A thin slotted floor in a drying oven lies just above an electric heater. Design a rib for its underside, so that a tray set on the floor cannot press it onto the heater. Measure x from the floor's left edge, y from its front edge, and down from its underside.

- The floor is 0.8 mm stainless steel 304. It rests on supports whose inner edges are at x 10.5 and 434.5 mm. The rib must fit between them.
- Air slots run along x, the first from x 10 to 45 mm. The nearest rows leave y 168.5 to 186.5 mm free, and no slot may be covered.
- Heater runs, 8 mm thick, lie along x at y 131 and 201 mm. Their tops are 10.2 mm down.
- A heater support crosses below at x 270.5 mm, its top 18.2 mm down.
- Load: 150 N spread over the floor, half of it on the rib.
- 250 °C, moving air, water vapour.
- One per oven, 1,000 a year.

Depth is what a rib needs, and the only deep space is the lane between two heater runs. I use an angle: one leg lies against the floor and the other hangs in that lane.

The flat leg is 14 mm wide, which leaves 2 mm to the slots on each side. The hanging leg reaches 16 mm down, beside the heater and 2.2 mm above its support. At 420 mm long, with its middle at x 222.5 mm, the rib fits the 424 mm between the floor's supports and leaves 2 mm to each.

Half of 150 N over that span gives 75 × 424 / 8 = 3,975 N·mm. The angle's modulus is about 53 mm³, so it sees 75 MPa. At 250 °C it sags about 0.7 mm, which leaves 1.5 mm of its tightest gap, the 2.2 mm above the heater's support. The same strip laid flat, 30 × 0.8 mm, would have about 1.3 mm⁴ of second moment where the angle has about 600 mm⁴.

The rib needs nearly all of that length, because at each end half its load, 37.5 N, must cross the bare floor to the support. The 18 mm strip between the slots has a modulus of 18 × 0.8² / 6 = 1.92 mm³, so if the rib stopped 16 mm short, 37.5 × 16 = 600 N·mm would put about 310 MPa in it. At 250 °C, 304 yields at about 120 MPa: the angle would hold, but the strip would bend for good. The flat leg is also welded to the floor across both ends, because the rib hangs from its welds. With 2 mm to cross, 37.5 × 2 = 75 N·mm puts about 40 MPa in the strip; with the last welds 5 mm in from the ends, it would be about 137 MPa, and the strip would still yield.

It is 0.8 mm stainless steel 304, laser-cut and folded, to bear the heat and vapour and weld readily to a stainless floor.

The part in build123d (millimetres):

```python
"""Floor rib. Keeps a loaded floor plate off the heater.

The origin is at mid-length, on the hanging leg's outer face, level with the floor's underside; z points up.
It lies at x 222.5, y 170.5 from the floor's left and front edges.
Its flat leg is welded to the floor across both ends.
"""

from itertools import pairwise
from build123d import *

S = 0.8
FLOOR_RIB_W = 14
FLOOR_RIB_H = 16
FLOOR_RIB_L = 420  # 2 mm short of each support


def side(x):
    return Plane.YZ.offset(x)


def fold(plane, points, t, length, radius=None):
    """Sheet folded square along the points, its metal on their left; the inside radius is one thickness unless given."""
    radius, line = radius or t, [Vector(p) for p in points]
    normals = [Vector(), *((b - a).normalized().rotate(Axis.Z, 90) for a, b in pairwise(line)), Vector()]
    back = [p + (a + b) * t for p, (a, b) in zip(line, pairwise(normals))]
    with BuildSketch(plane) as section:
        Polygon(*line, *back[::-1], align=None)
        for k in range(1, len(line) - 1):
            outside, inside = (line[k], back[k]) if normals[k].cross(normals[k + 1]).Z > 0 else (back[k], line[k])
            fillet(section.vertices().sort_by_distance(inside)[0], radius)
            fillet(section.vertices().sort_by_distance(outside)[0], radius + t)
    extrude(section.sketch, amount=length, dir=plane.z_dir)


with BuildPart() as rib:
    fold(side(-FLOOR_RIB_L / 2), [(FLOOR_RIB_W, 0), (0, 0), (0, -FLOOR_RIB_H)], S, FLOOR_RIB_L)

result = rib.part
```
